Our vacuum bag sits in a box that opens upward, and the box needs a cover that comes off by hand. The box's edge is flat, 256 x 227 mm outside with 4 mm walls and corners of about 42 mm radius. Take that edge as datum. Around it runs a splash collar, 267 x 239 mm outside, whose top is 1.7 mm below the edge. Spilled drinks may stand outside the collar, in a gutter whose floor is 8 mm below the edge. Edge, collar and floor all slope down to the front by 14.3 degrees.

A 3 mm foam ring glued to the cover seals on the edge and is squeezed to 2 mm. With a blocked hose the fan pulls 24 kPa in the box. There should be no latches, since the suction holds the cover down at work. Cleaners lift it weekly, often in gloves. 2,000 a year.

The blocked-hose case sizes it. 24 kPa over the box's inside of 248 x 219 mm is about 1.3 kN. As a plate resting on its edges, 4 mm thick, it sees about 0.35 x 0.024 x (219 / 4)² = 25 MPa. That is too near the limit for plain ABS over years, so I mould it in glass-filled PA6, which is also stiffer. How far the middle sags is to be tested.

A skirt 3 mm thick drops 7 mm from the underside. It starts 2 mm above the box's edge, so it ends 3.3 mm below the collar's top. It is there to centre the lid, and drips fall outside the collar. But cleaners put the lid on with the fan off, when the foam is still 3 mm thick. A skirt of 5 mm would then reach only 0.3 mm below the collar's top. It could land on the collar, and the lid wouldn't seal. At 7 mm it reaches 2.3 mm below the collar's top with the fan off, and stays 3 mm above the gutter's floor at work.

Inside the skirt the underside is flat for the foam ring, but for eight pads as stops. With a blocked hose the 1.3 kN bears on an edge 4 mm wide and about 880 mm long, which makes 0.37 MPa, and soft foam alone goes nearly flat under that. Two pads stand over each side of the box's edge, about 110 mm apart all round, each 1.8 mm high, 12 mm long and 8 mm wide. That width covers the 4 mm edge even when the lid sits 2 mm to one side. The foam must run on over them, or air leaks in at every pad. So I ask the ring's designer for two layers: one of 2 mm, with cut-outs of 13 x 9 mm round the pads, and on it a whole one of 1 mm. With a blocked hose the eight pads bear on 12 x 4 mm of edge each, at up to 3.4 MPa. That presses the air out of the whole layer there and leaves about 0.2 mm of it, so the lid stops at about 2 mm.

On top stands a fin 90 mm long, 3 mm thick and 13 mm high, to grip with gloves. Skirt, pads and fin are drafted along one line of draw, so a simple two-part mould makes the lid.

The part in CadQuery (millimetres):

```python
"""Bag lid. z = 0 is the gutter's floor, 8 mm below the box's edge, and z points up out of the box. The lid's middle is at y = 10."""

import math
import cadquery as cq


def tan(degrees):
    return math.tan(math.radians(degrees))


def drafted(middle, length, width, radius, start, end, draft):
    """A prism on a rounded rectangle, from one offset of its middle's plane to another. It is true to size on the plane, and narrows along the normal."""
    sections = []
    for at in (start, end):
        by = -at * tan(draft)
        section = cq.Sketch().rect(length + 2 * by, width + 2 * by).vertices().fillet(radius + by)
        sections.append(section.moved(cq.Location(cq.Vector(0, 0, at))))
    return cq.Workplane("XY", origin=middle).placeSketch(*sections).loft(ruled=True)


GASKET_GAP = 2
BOX_WALL = 4
BOX_RISE = 8
LID_UNDER = BOX_RISE + GASKET_GAP  # the suction draws the lid down on its gasket; it is drawn so
LID_L, LID_W, LID_R = 271, 241, 48
LID_Y = 10
LID_SKIRT = 7  # with the fan off the foam is 3 thick, and the skirt still laps the collar by 2.3
PAD_L, PAD_W, PAD_H = 12, 8, 1.8  # stops over the box's edge; a whole 1 mm layer of the foam runs on over them
PADS = [*((x, y, PAD_L, PAD_W) for x in (-55, 55) for y in (-101, 122.5)), *((x, y, PAD_W, PAD_L) for x in (-126, 126) for y in (-45, 65))]  # middle, and size along x and y

skin = drafted((0, LID_Y, LID_UNDER), LID_L + 2 * 3, LID_W + 2 * 3, LID_R + 3, -LID_SKIRT, BOX_WALL, 2)
skin = skin.union(drafted((0, 9.5, LID_UNDER + BOX_WALL), 90, 3, 1.4, -1, 13, 1.5))  # a fin to lift it by

room = drafted((0, LID_Y, LID_UNDER), LID_L, LID_W, LID_R, -LID_SKIRT - 1, 0, 2)
for x, y, u, v in PADS:
    room = room.cut(drafted((x, y, LID_UNDER), u, v, 1, -PAD_H, 1, -2))

result = skin.cut(room)
```
